Pairs of tubes form a camera cage, which slides in its mounts for balance. This is the fixed half of each mount. z = 0 is the plane of the tubes' axes.

- Tubes: two of 14 mm, 25 mm apart, along x.
- A loose outer half presses on them from the other side. Its two M4 screws, at x = 0, y = ±25, are often slackened by hand; the fixed half must then stay firm.
- A shaft or plate meets this half at z = 10. It has M4 threads at x = ±8.5, y = 0, and the shaft has an 8 mm pilot, 2 mm long.
- Leads pass along the shaft's axis.
- One mount carries a 3 mm stop pin, at radius 24.2 and 65° from x.
- In a landing each side mount holds 115 N along the tubes.
- 160 a year.

The two jobs, holding the shaft and gripping the tubes, need separate screws. Those for the shaft sit between the tubes, in counterbores under the split. The outer half covers them, and slackening it does not touch them.

The body is a 30 x 62 mm block with two half-round seats and 3 mm of metal behind each tube. Its face stops 0.3 mm short of the tubes' mid-plane, so the halves close on the tubes and not on each other.

Hand-tight screws at 0.5 N m pull about 600 N each. At a friction of 0.15 on both sides of the tubes that holds some 360 N, against 115.

I mill it from 7075, since the M4 threads at the ends are worked so often. An 8 mm centre hole takes the pilot and the leads. All four have the stop pin's hole, so one program makes them.

The part in CadQuery (millimetres):

```python
"""Cage clamp. The half that is screwed to a shaft or to the camera plate. It stays tight while the cap is loosened."""

import math
import cadquery as cq

CLEAR = {2.5: 2.9, 3: 3.4, 4: 4.5}
CAP_SEAT_D = 7.6
TIGHT = 0.01  # interference of the stop pin in its hole
DOWEL = (3, 10)  # ISO 2338
SPLIT = 0.3
CAGE_D = 14
CAGE_PITCH = 25
GRIP_SIZE = (30, 62, 10)
GRIP_EAR_Y = 25
GRIP_SCREW_X = 8.5
GRIP_PILOT_D = 8
GRIP_HOLES, GRIP_EAR_HOLES, TWIN = [(-GRIP_SCREW_X, 0), (GRIP_SCREW_X, 0)], [(0, -GRIP_EAR_Y), (0, GRIP_EAR_Y)], [(0, -CAGE_PITCH / 2), (0, CAGE_PITCH / 2)]
GRIP_SCREW_SEAT = 4.6  # the screws that hold a clamp on its shaft or plate lie this far under its split
STOP_PIN_R = 24.2
STOP_PIN_ANGLE = 65


def polar(r, angle):
    return r * math.cos(math.radians(angle)), r * math.sin(math.radians(angle))


def drills(points, d, depth):
    """Tools for round holes that go up from z = 0."""
    return cq.Workplane("XY").pushPoints(points).circle(d / 2).extrude(depth)


def clamp_half():
    """Half a clamp for two cage tubes, which run along x."""
    tubes = (
        cq.Workplane("YZ")
        .pushPoints([(y, 0) for _, y in TWIN])
        .circle(CAGE_D / 2)
        .extrude(GRIP_SIZE[0], both=True)
    )
    return (
        cq.Workplane("XY", origin=(0, 0, SPLIT))
        .rect(*GRIP_SIZE[:2])
        .extrude(GRIP_SIZE[2] - SPLIT)
        .edges("|Z")
        .fillet(5)
        .faces(">Z")
        .workplane()
        .hole(GRIP_PILOT_D)
        .cut(tubes)
    )


clamp = (
    clamp_half()
    .cut(drills(GRIP_HOLES, CLEAR[4], GRIP_SIZE[2]))
    .cut(drills(GRIP_HOLES, CAP_SEAT_D, GRIP_SCREW_SEAT))
    .cut(drills(GRIP_EAR_HOLES, 4, GRIP_SIZE[2]))
    .cut(drills([polar(STOP_PIN_R, STOP_PIN_ANGLE)], DOWEL[0] - TIGHT, GRIP_SIZE[2]))
)

result = clamp
```
